- Marks and locks the dose on a dispenser. It sits outside a round sleeve and moves 45.9 mm along it.
- Datum: the sleeve's skin, on the axis of a radial stud. The skin's radius there is 14.78 mm at the lowest setting, and grows upward at 0.5°.
- The stud is 6 mm in diameter and comes through a slot 6.3 to 7.2 mm wide. A key on it, 2.4 mm wide, reaches 4.6 mm below the stud's axis and stands 1.2 mm out of the skin.
- V-notches cross the skin on both sides of the slot: 0.4 mm deep, 1.02 mm pitch, 11.8 mm overall width.
- A knob, 12.4 mm wide with an 8.4 mm hollow, clamps it with about 67 N. A spring of 6.8 mm inner and 7.8 mm outer diameter also bears on it. Loosened, the knob backs off 0.75 mm.
- Scale marks begin 27° round the sleeve from the stud.
- A ring's edge lies 6.5 mm below the stud's axis.
- 30 N along the sleeve; 121 °C autoclave.
- 20,000 per year.

The notches set the steps, so the pointer's hollow face carries matching V-teeth over 9.8 mm of width. Eleven engage on each side of the slot, and the 30 N load gives about 1 MPa at their roots. Their 45° flanks turn 30 N along the sleeve into 30 N outward, well under the clamp's 67 N. With the knob backed off 0.75 mm, teeth 0.4 mm deep can ride out of the notches; the spring presses them back in, so the pointer clicks from step to step.

PP is moulded in red, so that the mark stands out without paint. The mould parts on the flat outer face, which is also where knob and spring press.

The plate is 11.4 × 12 mm, so it ends 6 mm below the stud, clear of the ring. It is 1.6 mm thick over the stud and thicker at its sides, where the skin curves away. The key stops short of the outer face, so the knob clamps the plate and not the key.

A 6.2 mm hole with a 2.5 mm keyway keeps the teeth level. A nose on one side reaches the scale marks.

CAD program (build123d, mm):

```python
"""Pointer. Origin on the sleeve's skin, on the stud's axis; Y points up the sleeve, Z outward."""

from math import pi, radians, tan
from build123d import *

DRAFT = tan(radians(0.5))  # least draft, mm per mm
BORE = 15.8
DOSE = 10
DIVISIONS = 5
STROKE = round(DOSE * 1000 / (pi / 4 * BORE**2), 1)
PER_ML = STROKE / DOSE
BASE_Z = 173
BASE_T = 1.3
SLEEVE_Z = BASE_Z + BASE_T
SLEEVE_D = 29.4
STUD_Z = 183
STUD_D = 6
POINTER_W = 11.4
POINTER_T = 1.6
KEY_W = 2.4
KEY_DROP = 4.6
TOOTH_H = 0.4
TOOTH_PITCH = PER_ML / DIVISIONS
TEETH_EACH_WAY = 5
SLEEVE_R = SLEEVE_D / 2 + (STUD_Z - SLEEVE_Z) * DRAFT  # at the stud


def profile(points, plane=Plane.XZ):
    """A closed outline; a third number rounds that corner."""
    with BuildSketch() as outline:
        Polygon(*[p[:2] for p in points], align=None)
        for x, y, radius in (p for p in points if len(p) == 3):
            fillet(outline.vertices().sort_by_distance((x, y, 0))[0], radius)
    return plane * outline.face()


def rail_teeth(steps):
    """V-teeth round the sleeve's skin, for the pointer and so many steps of its travel."""
    outline, flank = [], TOOTH_PITCH / 2 - 0.03
    for k in range(-TEETH_EACH_WAY, steps + TEETH_EACH_WAY + 1):
        r, z = SLEEVE_R + k * TOOTH_PITCH * DRAFT, k * TOOTH_PITCH
        outline += [(r + 0.03, z - flank), (r - TOOTH_H, z - 0.05), (r - TOOTH_H, z + 0.05), (r + 0.03, z + flank)]
    with BuildPart() as teeth:
        revolve(profile([*outline, (SLEEVE_R + 1, outline[-1][1]), (SLEEVE_R + 1, outline[0][1])]), Axis.Z)
    return teeth.part


half = POINTER_W / 2
with BuildPart() as teeth:
    add(Plane.YZ.offset(SLEEVE_R).to_local_coords(rail_teeth(0)))
    Box(POINTER_W - 1.6, 20, 6, mode=Mode.INTERSECT)
with BuildPart() as pointer:
    with BuildSketch(Plane.XY.offset(POINTER_T)):
        RectangleRounded(POINTER_W, 12, 2)
        Polygon((half - 1, -2), (half + 1.2, -0.3), (half + 1.2, 0.3), (half - 1, 2), align=None)
    extrude(amount=-POINTER_T - 2.5)
    with Locations((0, 0, -SLEEVE_R)):
        Cone(SLEEVE_R + 10 * DRAFT, SLEEVE_R - 10 * DRAFT, 20, rotation=(90, 0, 0), mode=Mode.SUBTRACT)
    add(teeth.part)
    Cylinder(STUD_D / 2 + 0.1, 10, mode=Mode.SUBTRACT)
    Box(KEY_W + 0.1, KEY_DROP + 0.1, 10, align=(Align.CENTER, Align.MAX, Align.CENTER), mode=Mode.SUBTRACT)

result = pointer.part
```
